- The face on which a welding robot carries its torch, turning at up to 504°/s.
- Datum: tool face, depths measured back from it.
- Tool side to ISO 9409-1-63-4-M6: spigot 80, recess 40 and at least 6 deep, four M6 and one 6 mm dowel on a 63 circle.
- Reducer output: 68 diameter, its face 12 back; twelve M3 threads on a 60 circle, every 30°, the first 15° from the dowel. The reducer's case, 78 across, stands still and ends 15 back; the flange must turn clear of it.
- A fixed liner, 40 outside, tapered to 38 at its tip, and 36 bore, stands in the middle up to 7 from the tool face. A lip seal 40 × 47 × 4 must turn round it and keep grease in.
- Zero mark: a 3.175 blade, in line with a notch in the wrist.
- Load: 6 kg; at peak 25 N m about the axis and 74 N m of tilt. Torches are changed often.
- 200 a year.

Tool screws go in and out for years, so the threads should be steel. C45 is turned to a disc 80 across and 14.5 thick, then drilled.

The back has a recess of 68, 2.5 deep, that centres on the reducer's output. Next comes a seat of 47 for the lip seal, then the standard 40 recess, 8 deep, in which the liner's tip stands free.

The tool's 63 circle and the reducer's 60 circle nearly coincide. So only eight of the twelve M3 are used, and the four places at 45° are left for the M6 threads. At 25 N m each M3 position carries 25 ÷ (8 × 0.03) = 104 N, which friction holds. The tilt pulls the worst screw with 4 × 74 ÷ (8 × 0.06) = 0.6 kN, which an M3 of class 12.9 carries. Counterbores 6.5 deep sink the heads under the tool.

A slot 3.175 wide at the rim takes the zero blade. The part is tumbled and blackened, which adds almost nothing to the spigot's size.

The model, in build123d:

```python
"""Tool flange. Its axis is X: the tool face lies at x = 92, the back at x = 77.5, and the dowel toward +Z."""

import math
from collections import namedtuple
from build123d import *

GROUND = Location()
LEAD = 0.8  # default lead-in chamfer of a Bore, which this part does not use; its turned corners have 0.5
PLAY, WIDE_PLAY = 0.03, 0.1  # a pilot is this much under its bore, under and from 90 across
PITCH = {3: 0.5, 4: 0.7, 5: 0.8, 6: 1, 8: 1.25, 10: 1.5, 12: 1.75, 14: 2}
CLEARANCE = {3: 3.4, 4: 4.5, 5: 5.5, 6: 6.6, 8: 9, 10: 11, 12: 13.5, 14: 15.5}
COUNTERBORE = {3: 6, 4: 8, 5: 9.5, 6: 11, 8: 14, 10: 18, 12: 20}
NOTCH = 3.175


def point(way, at, spot=(0, 0)):
    xyz = list(spot)
    xyz.insert("XYZ".index(way[-1]), at)
    return Vector(xyz)


def sign(way):
    return -1 if way[0] == "-" else 1


def face_plane(way, at, spot=(0, 0)):
    return Plane(point(way, at, spot), x_dir=point(way, 0, (1, 0)), z_dir=point(way, sign(way)))


def slip(d):
    return d - (PLAY if d < 90 else WIDE_PLAY)


def polar(radius, angle, centre=(0, 0)):
    return centre[0] + radius * math.cos(math.radians(angle)), centre[1] + radius * math.sin(math.radians(angle))


def ring(radius, count, first=0, centre=(0, 0)):
    return [polar(radius, first + 360 * k / count, centre) for k in range(count)]


def arcs(circles, inset=0):
    """An outline runs anticlockwise round circles (u, v, r), joined by tangents; r < 0 is a hollow. Gives each arc: centre, r, first and last angle."""
    ways = [math.degrees(math.atan2(b[1] - a[1], b[0] - a[0]) - math.acos((a[2] - b[2]) / math.dist(a[:2], b[:2])))
            for a, b in zip(circles, circles[1:] + circles[:1])]
    return [((u, v), r - inset, first, first + ((last - first) % 360 if r > 0 else -((first - last) % 360)))
            for (u, v, r), first, last in zip(circles, ways[-1:] + ways, ways)]


def outline(way, at, circles, inset=0):
    if len(circles) == 1:
        return Wire.make_circle(circles[0][2] - inset, face_plane(way[-1], at, circles[0][:2]))
    bends = [[point(way, at, polar(r, a, centre)) for a in (first, (first + last) / 2, last)] for centre, r, first, last in arcs(circles, inset)]
    return Wire([edge for a, b in zip(bends, bends[1:] + bends[:1]) for edge in (Edge.make_three_point_arc(*a), Edge.make_line(a[2], b[0]))])


def prism(way, circles, start, end, inset=0):
    return Solid.extrude(Face(outline(way, start, circles, inset)), point(way, end - start))


def rod(way, d, start, end, spot=(0, 0)):
    return prism(way, [(*spot, d / 2)], start, end)


def turned(way, profile, spot=(0, 0), flared=False):
    """A profile of (diameter, place along the axis), revolved. flared: its last stretch is an arc that starts along the axis."""
    corners = [point(way, at, (spot[0] + d / 2, spot[1])) for d, at in profile]
    rim = Wire.make_polygon(corners)
    if flared:
        rim = Wire([*Wire.make_polygon(corners[-1:] + corners[:-1], close=False).edges(), Edge.make_tangent_arc(corners[-2], point(way, 1), corners[-1])])
    return Solid.revolve(Face(rim), 360, Axis(point(way, 0, spot), point(way, 1)))


def cone(way, spot, *steps):
    """A solid of revolution through steps of (diameter, place along the axis)."""
    return turned(way, [(0, steps[0][1]), *steps, (0, steps[-1][1])], spot)


Facing = namedtuple("Facing", "name way at frame", defaults=[GROUND])  # all beyond this plane is taken off
Pocket = namedtuple("Pocket", "name way top at circles frame", defaults=[GROUND])  # from top down to its floor
Slot = namedtuple("Slot", "name way top at ends width frame", defaults=[GROUND])  # one cutter wide
Bore = namedtuple("Bore", "name way top at d spot lead frame", defaults=[(0, 0), LEAD, GROUND])  # a seat with a lead-in
Holes = namedtuple("Holes", "name way at spots d depth kind pitch blind frame", defaults=["drill", 0, False, GROUND])


def tapped(name, way, at, spots, size, depth, blind=True, pitch=0, frame=GROUND):
    return Holes(name, way, at, spots, size, depth, "tap", pitch or PITCH[size], blind, frame)


def clear(name, way, at, spots, size, depth):
    return Holes(name, way, at, spots, CLEARANCE[size], depth)


def sunk(name, way, seat, spots, d, height, frame=GROUND):
    """Counterbores or spot faces, from height above their seat."""
    return Holes(name, way, seat + sign(way) * height, spots, d, height, "flat", 0, True, frame)


def reamed(name, way, at, spots, d, depth, blind=True):
    return Holes(name, way, at, spots, d, depth, "ream", 0, blind)


def pilot_hole(holes):
    """The drill that goes before a tap or reamer: its diameter, and how much deeper it goes in a blind hole."""
    return (round(holes.d - holes.pitch + 0.01, 1), 2.5 * holes.pitch) if holes.kind == "tap" else (round(holes.d) - 0.2, 1)


Turned = namedtuple("Turned", "way outside inside end spot nose mouth flare", defaults=[(0, 0), None, None, None])


def contour(steps, end, side, lead=None):
    """The steps as a line of (diameter, place), with a chamfer on each corner that stands out. side: 1 outside, -1 inside."""
    line = []
    for k, (d, start) in enumerate(steps):
        stop = steps[k + 1][1] if k + 1 < len(steps) else end
        rises = [side * (d - steps[n][0]) / 2 if 0 <= n < len(steps) else 9 for n in (k - 1, k + 1)]
        first, last = (0.5 if rise >= 1 else max(rise, 0) for rise in rises)
        line += [(d - 2 * side * first, start), (d, start + 0.5)] if first else [(d, start)]
        line += [(d, stop - 0.5), (d - 2 * side * last, stop)] if last else [(d, stop)]
    if lead:
        line[:2] = [(lead[0], steps[0][1]), (steps[0][0], steps[0][1] + lead[1])]
    return [p for p, q in zip(line, line[1:] + [(0, 1e9)]) if math.dist(p, q) > 1e-6]


def outer_line(blank):
    return contour(blank.outside, blank.end, 1, blank.nose)


def inner_line(blank):
    if not blank.inside:
        return [(0, blank.outside[0][1]), (0, blank.end)]
    line = contour(blank.inside, blank.end, -1, blank.mouth)
    if blank.flare:
        line[-2:] = [(blank.inside[-1][0], blank.end - blank.flare[1]), (blank.flare[0], blank.end)]
    return line


def revolved(blank):
    return turned(blank.way, outer_line(blank)[::-1] + inner_line(blank), blank.spot, bool(blank.flare))


def removed(feature):
    """The solids that a feature takes away."""
    way, out = feature.way, sign(feature.way)
    if isinstance(feature, Facing):
        solids = [rod(way, 4000, feature.at, feature.at + out * 300)]
    elif isinstance(feature, Pocket):
        solids = [prism(way, feature.circles, feature.at, feature.top)]
    elif isinstance(feature, Slot):
        solids = [prism(way, [(*end, feature.width / 2) for end in feature.ends], feature.at, feature.top)]
    elif isinstance(feature, Bore):
        mouth = [(feature.d, feature.top - out * feature.lead), (feature.d + 2 * feature.lead, feature.top)] if feature.lead else [(feature.d, feature.top)]
        solids = [cone(way, feature.spot, *[(feature.d, feature.at)] * (abs(feature.top - feature.at) > feature.lead + 0.01), *mouth)]
    else:
        end = feature.at - out * feature.depth
        steps = [(feature.d, feature.at), (feature.d, end)]
        if feature.blind and feature.kind in ("tap", "ream"):
            drill, further = pilot_hole(feature)
            steps += [(drill, end), (drill, end - out * further)]
        solids = [cone(way, spot, *steps) for spot in feature.spots]
    return [feature.frame * solid for solid in solids]


def machine(features):
    for feature in features:
        add(removed(feature), mode=Mode.SUBTRACT)


Wave = namedtuple("Wave", "flange thick circle screw body depth face length bore shaft proud output out_circle out_count out_screw end end_circle end_screw")
WAVE_25 = Wave(93, 8, 85, 3, 78, 24, 21, 53, 41, 46, -1, 68, 60, 12, 3, 54, 47.5, 3)
SPIGOT = 2.5  # how far a link's recess takes a strain-wave unit's output
TWIST_SEAT = 59
LINER_SEAL = (40, 47, 4)
TWIST_OUTPUT, TOOL_FACE, TOOL_SEAT, RECESS_FLOOR = TWIST_SEAT + WAVE_25.face, 92, 85.5, 84
TOOL_CIRCLE = 63
TOOL_FLANGE = Turned("X", [(slip(80), TWIST_OUTPUT - SPIGOT)], [(WAVE_25.output, TWIST_OUTPUT - SPIGOT), (LINER_SEAL[1], TWIST_OUTPUT), (40, RECESS_FLOOR)], TOOL_FACE)
TOOL_SPOTS = [polar(WAVE_25.out_circle / 2, a + b) for a in (0, 90, 180, 270) for b in (-15, 15)]
TOOL_SEATS = sunk("reducer screw heads", "+X", TOOL_SEAT, TOOL_SPOTS, COUNTERBORE[3], TOOL_FACE - TOOL_SEAT)
TOOL_FLANGE_CUTS = [
    TOOL_SEATS, clear("reducer screws", "+X", TOOL_FACE, TOOL_SPOTS, 3, TOOL_FACE - TWIST_OUTPUT), Slot("flange zero", "+X", TOOL_FACE, TOOL_FACE - 1.5, [(0, 42), (0, 38.5)], NOTCH),
    tapped("tool screws", "+X", TOOL_FACE, ring(TOOL_CIRCLE / 2, 4, 45), 6, TOOL_FACE - TWIST_OUTPUT + SPIGOT, False), reamed("tool dowel", "+X", TOOL_FACE, [(0, TOOL_CIRCLE / 2)], 6, 7),
]

with BuildPart() as flange:
    add(revolved(TOOL_FLANGE))
    machine(TOOL_FLANGE_CUTS)

result = flange.part
```
